- The front end of a cooled camera that looks straight down. It joins lens, sensor and case.
- Datum: the optical axis; z 0 is the face the lens shoulders against, z up into the camera.
- Lens: C-mount, 1"-32 thread (25.4 x 0.794), at most 4 mm long, 580 g. Standard distance from shoulder to sensor: 17.526 mm.
- Sensor module: its chip lies 9.526 mm behind its flat front. M3 threads at (±30, ±30).
- Case: an eight-sided tube, 108 x 100 mm, whose corners are at (±27, ±50) and (±54, ±44). M3 threads at (±50.5, ±38.5).
- A standard 7 x 3 mm security-lock slot is wanted at the back, y 50, in a 3 mm wall with room for the lock's bar to turn.
- 1,000 a year.

The lens standard fixes the thickness: 17.526 less 9.526 leaves 8.0 mm between the lens's shoulder and the module. Any error there is a focus error, so the plate is milled from 6061 aluminium, with both faces flat and the C-mount thread cut in the same part.

The thread runs through all 8 mm; the lens uses 4 at most. Hanging straight down, the lens loads it with only 5.7 N.

The outline follows the case, so the joint is flush. All eight screws pass up through 3.4 mm holes, four into the module and four into the case, so the sensor can be fixed and checked before the case goes on.

For the lock, a pocket 12 x 6 mm is cut right through behind the back edge. It leaves a 3 mm wall with the slot in it, and the bar turns in the pocket. Its round corners suit the milling cutter.

The model, in build123d:

```python
"""Camera foot."""

from build123d import *

def pairs(x, *others):
    """Places on both sides of the middle."""
    return [(side * x, other) for other in others for side in (-1, 1)]


M3 = 3.4
CAMERA_X = 54
CAMERA_Y = 50
FACET = (27, 44)
CAMERA_FOOT = 8
CORNER_SCREWS = pairs(50.5, -38.5, 38.5)
MODULE_SCREWS = pairs(30, -30, 30)
LOCK_SLOT, LOCK_WALL, LOCK_Z = (7, 3), 3, 3
LOCK_ROOM = (0, CAMERA_Y - LOCK_WALL - 3, 12, 6)  # a lock's bar turns behind the slot
C_MOUNT = 25.4


def upright(y):
    """A sketch plane across the product at depth y: (x, z), facing the user."""
    return Plane.XZ.offset(-y)


def rounded(corners, both=False):
    """A polygon from corners (x, y, radius); both: with their mirror images."""
    corners = [*corners, *[(-x, y, r) for x, y, r in corners[::-1] if both]]
    with BuildSketch() as s:
        Polygon(*[c[:2] for c in corners], align=None)
        for x, y, r in corners:
            if r:
                fillet(s.vertices().sort_by_distance((x, y))[0], r)
    return s.sketch.face()


def frame(x, z, width, height, out=0, radius=6):
    """A rounded rectangle, grown by out."""
    return rounded([(x + a * (width / 2 + out), z + b * (height / 2 + out), radius + out) for a, b in ((-1, -1), (1, -1), (1, 1), (-1, 1))])


def flat(face, thickness, *less):
    """A flat piece from its outline, less faces and (points, diameter)."""
    with BuildPart() as p:
        with BuildSketch():
            add(face)
            for cut in less:
                if isinstance(cut, Face):
                    add(cut, mode=Mode.SUBTRACT)
                else:
                    with Locations(*cut[0]):
                        Circle(cut[1] / 2, mode=Mode.SUBTRACT)
        extrude(amount=thickness)
    return p.part


def camera_outline():
    return rounded([(FACET[0], -CAMERA_Y, 0), (CAMERA_X, -FACET[1], 1.5), (CAMERA_X, FACET[1], 1.5), (FACET[0], CAMERA_Y, 0)], both=True)


with BuildPart() as p:
    add(flat(camera_outline(), CAMERA_FOOT, frame(*LOCK_ROOM, radius=2.5), ([(0, 0)], C_MOUNT), (CORNER_SCREWS + MODULE_SCREWS, M3)))
    with BuildSketch(upright(CAMERA_Y)), Locations((0, LOCK_Z)):
        SlotOverall(*LOCK_SLOT)
    extrude(amount=LOCK_WALL + 1, mode=Mode.SUBTRACT)

result = p.part
```
